This is the shell of a three-piston air actuator on a gas valve. Heights start at its lower end.

- Screws into a body by M20x1, from 0 to 6 mm; the body's 25 mm rim ends there.
- At 3.5 mm it presses a 14 mm boss, on a pad 10.4 mm across, with 5 kN at 12 N m.
- Guides a 6.9 mm stem up to 10.6 mm. The stem's O-ring holds the air in this bore, and slides from 6.9 to 7.5 mm.
- Piston bores: 22, 23.5 and 25 mm. Piston undersides: 11.2, 20.2 and 29.2 mm; discs 3.6 mm thick; stroke 0.6 mm.
- Fixed dividers rest at 16 and 25 mm; the space below each must breathe.
- O-rings enter from above, 0.3 mm larger than their bores.
- A 25.3 mm cap sits under a retaining ring, groove 26.4 x 0.7 mm, upper face at 47.7 mm. Pull: 870 N.
- Air 6.2 bar; -10 to 60 C.
- At most 28.4 mm wide, and light.
- 5,000 a year.

Everything is round and on one axis, so the housing is turned from 6061-T6 bar, with all piston bores in one chucking, and nickel plated.

The bores widen upward. Each O-ring drops freely to its own bore and meets a taper there, and the steps become the dividers' seats. Under each step a 0.5 mm band is 0.5 mm wider than the bore. The 1 mm vent opens into it, away from the sliding O-rings. Vents are drilled first, so boring removes their burrs.

The outside is 28 mm, which leaves 1.5 mm of wall round the 25 mm bore and 0.8 mm at the ring groove. The 1.3 mm rim above the groove sees 870 / (π x 26.4 x 1.3) = 8 MPa in shear.

The wide part starts at 9 mm, 3 mm above the body's rim, so all the screw force reaches the boss. Two flats, 25 mm apart, take the spanner.

The model, in CadQuery:

```python
"""Housing."""

import cadquery as cq

LIFT = 0.6  # the pistons' stroke
EDGE = 0.3
LEAD, LEAD_L = 0.25, 0.8  # lead-in of a bore that an O-ring enters, a side and long
VENT_D, VENT_DEEP = 1, 3.5
NOSE_D = 20
HOLDER_BOSS_D = 14
HOUSING_D, NOSE_L, HOUSING_L = 28, 9, 49
NECK_D = 18
NOSE_THREAD_L, NOSE_CHAMFER = 5.8, 0.7
FLATS = 25
FLATS_H = 4
SOCKET_D, SOCKET_DEEP = HOLDER_BOSS_D + 0.2, 3.5  # takes the holder's boss
ROD_BORE, FLOOR = 7, 10.6  # for the stem
LOWER_BORE, MIDDLE_BORE, UPPER_BORE = 22, 23.5, 25  # each O-ring passes freely down to its own bore
VENT_BAND = 0.5  # relief under each shoulder, where the vent comes in clear of the O-rings
MOUTH_D, MOUTH_AT = 25.4, 35  # pilots the cap
RING_D, RING_GROOVE_W, RING_LIP = 26.4, 0.7, 1.3  # groove of the cap's retaining ring, and the rim above it
PISTON_T, DIVIDER_T = 3.6, 3.6
PISTON_GAP, HEADROOM = 0.6, LIFT + 0.6  # free height under and over each piston's disc at the bottom of its stroke
STAGE = PISTON_GAP + PISTON_T + HEADROOM + DIVIDER_T
SHOULDERS = [FLOOR + i * STAGE - DIVIDER_T for i in (1, 2)]

body = (
    cq.Workplane("XZ")
    .polyline([
        (0, 0),
        (NOSE_D / 2 - NOSE_CHAMFER, 0),
        (NOSE_D / 2, NOSE_CHAMFER),
        (NOSE_D / 2, NOSE_THREAD_L),
        (NECK_D / 2, NOSE_THREAD_L),
        (NECK_D / 2, NOSE_L),
        (HOUSING_D / 2 - EDGE, NOSE_L),
        (HOUSING_D / 2, NOSE_L + EDGE),
        (HOUSING_D / 2, HOUSING_L - EDGE),
        (HOUSING_D / 2 - EDGE, HOUSING_L),
        (0, HOUSING_L),
    ])
    .close()
    .revolve(360, (0, 0, 0), (0, 1, 0))
)

flats = (
    cq.Workplane("XY", origin=(0, 0, NOSE_L))
    .pushPoints([(-(FLATS + HOUSING_D) / 2, 0), ((FLATS + HOUSING_D) / 2, 0)])
    .rect(HOUSING_D, HOUSING_D)
    .extrude(FLATS_H)
)

# socket, rod bore and floor
profile = [
    (0, 0),
    (SOCKET_D / 2 + EDGE, 0),
    (SOCKET_D / 2, EDGE),
    (SOCKET_D / 2, SOCKET_DEEP),
    (ROD_BORE / 2, SOCKET_DEEP),
    (ROD_BORE / 2, FLOOR - LEAD_L),
    (ROD_BORE / 2 + LEAD, FLOOR),
]
# piston bores, each with its lead-in and vent band under the shoulder
for bore, low, high in zip((LOWER_BORE, MIDDLE_BORE), (FLOOR, SHOULDERS[0]), SHOULDERS):
    profile += [
        (bore / 2, low),
        (bore / 2, high - VENT_BAND - LEAD_L),
        (bore / 2 + LEAD, high - VENT_BAND),
        (bore / 2 + LEAD, high),
    ]
# upper bore, mouth and ring groove
profile += [
    (UPPER_BORE / 2, SHOULDERS[1]),
    (UPPER_BORE / 2, MOUTH_AT - LEAD_L),
    (MOUTH_D / 2, MOUTH_AT),
    (MOUTH_D / 2, HOUSING_L - RING_LIP - RING_GROOVE_W),
    (RING_D / 2, HOUSING_L - RING_LIP - RING_GROOVE_W),
    (RING_D / 2, HOUSING_L - RING_LIP),
    (MOUTH_D / 2, HOUSING_L - RING_LIP),
    (MOUTH_D / 2, HOUSING_L - EDGE),
    (MOUTH_D / 2 + EDGE, HOUSING_L),
    (0, HOUSING_L),
]
bores = cq.Workplane("XZ").polyline(profile).close().revolve(360, (0, 0, 0), (0, 1, 0))

vents = (
    cq.Workplane("YZ", origin=(HOUSING_D / 2, 0, 0))
    .pushPoints([(0, z) for z in SHOULDERS])
    .circle(VENT_D / 2)
    .extrude(-VENT_DEEP)
)

result = body.cut(flats).cut(bores).cut(vents)
```
